- Joins a plug-in pin to a 10 mm² stranded wire that is welded on; 40 A continuous.
- Datum: the nose of the insulating block; heights from the pocket's floor.
- The pin is 3 mm round with a 0.5 mm chamfer, runs 5 mm above the floor and stops 17.5 mm from the nose.
- The pocket is 7.3 mm wide, 11.8 mm high and starts at 2 mm. A sill 1.2 mm high at 43.7 mm takes the plugging force, 37.5 N.
- A steel spring clip 6.5 mm long, centred at 9.5 mm, squeezes the contact onto the pin from both sides with about 13 N.
- A finger of the lid, 2 mm thick, comes down at 31 mm to 6.2 mm above the floor, to stop the contact following the pin out.
- The pin slides a little as the run warms and cools.
- 80,000 a year.

Two jaws hold the pin, one on each side, and a trough behind them takes the wire. One strip of 0.8 mm beryllium copper makes both. It stays springy when warm and conducts well, and silver plating keeps the sliding faces clean.

The jaws are 5 mm high and 2.5 mm apart, so a 3 mm pin opens each by 0.25 mm. Alone they press only about 4 N, and the clip supplies the rest. Their lips flare to 4.3 mm to catch the pin. A straight land of about 6.5 mm follows, centred under the clip, and the pin passes it by 4 mm, which leaves room to slide.

Current has 2 x 5 x 0.8 = 8 mm² in the jaws. The trough is 6.5 mm wide, 7.5 mm high and 16 mm long, enough for the weld, and ends 0.2 mm before the sill. A notch 2.6 mm long and 1.5 mm deep in its walls receives the lid's finger.

The model, in OpenSCAD:

```openscad
// Contact. Two flared jaws on a trough, in which the wire is welded.
// x runs from the jaws' lips, 3.5 mm behind the block's nose; z from the pocket's floor.

$fn = 96;

CONTACT_T = 0.8;
CONTACT_R = 1.6;
CONTACT_W = 6.5;
CONTACT_H = 7.5;
JAW_L = 24;
JAW_W = 5;
JAW_GAP = 2.5;
TROUGH_L = 16;
FLARE_L = 2.5;
FLARE = 0.9;
LAND_L = 7;
CRANK_L = 11;
KEY_X = 27.5;  // notch for the cover's key
KEY_W = 2.6;
KEY_DEEP = 1.5;
EPS = 0.01;

JAW_LINE = [
    [0, (JAW_GAP + CONTACT_T) / 2 + FLARE],
    [FLARE_L, (JAW_GAP + CONTACT_T) / 2],
    [FLARE_L + LAND_L, (JAW_GAP + CONTACT_T) / 2],
    [FLARE_L + LAND_L + CRANK_L, (CONTACT_W - CONTACT_T) / 2],
    [JAW_L + EPS, (CONTACT_W - CONTACT_T) / 2]  // runs into the trough's wall
];
TROUGH_LINE = [
    for (p = [[-1, CONTACT_H], [-1, CONTACT_T / 2], [1, CONTACT_T / 2], [1, CONTACT_H]])
        [p[0] * (CONTACT_W - CONTACT_T) / 2, p[1]]
];

function direction(a, b) = (b - a) / norm(b - a);
function left(u) = [-u[1], u[0]];

// Arc round corner p, between directions u and v, at distance d to the left of the line
function bend(p, u, v, r, d) =
    let (
        turn = atan2(u[0] * v[1] - u[1] * v[0], u * v),
        s = sign(turn),
        centre = p + s * r * (left(u) + left(v)) / (1 + u * v),
        start = atan2(u[1], u[0]) + 90,
        steps = ceil($fn * abs(turn) / 360)
    )
    [for (i = [0 : steps])
        let (a = start + turn * i / steps)
        centre - s * (r - s * d) * [cos(a), sin(a)]];

// One face of the strip, at distance d to the left of its middle line
function strip_side(line, r, d) =
    let (
        n = len(line),
        dirs = [for (i = [0 : n - 2]) direction(line[i], line[i + 1])]
    )
    concat(
        [line[0] + d * left(dirs[0])],
        [for (i = [1 : n - 2]) each bend(line[i], dirs[i - 1], dirs[i], r, d)],
        [line[n - 1] + d * left(dirs[n - 2])]
    );

// Bent strip, seen on its edge.
module strip_section(line, t, r) {
    near = strip_side(line, r + t / 2, -t / 2);
    far = strip_side(line, r + t / 2, t / 2);
    polygon(concat(near, [for (i = [len(far) - 1 : -1 : 0]) far[i]]));
}

module jaw() {
    translate([0, 0, CONTACT_H - JAW_W])
        linear_extrude(JAW_W)
            strip_section(JAW_LINE, CONTACT_T, CONTACT_R);
}

module trough() {
    translate([JAW_L, 0, 0])
        rotate([90, 0, 90])
            linear_extrude(TROUGH_L)
                strip_section(TROUGH_LINE, CONTACT_T, CONTACT_R);
}

module contact() {
    difference() {
        union() {
            jaw();
            mirror([0, 1, 0]) jaw();
            trough();
        }
        translate([KEY_X, 0, CONTACT_H])
            cube([KEY_W, 2 * CONTACT_W, 2 * KEY_DEEP], center = true);
    }
}

contact();
```
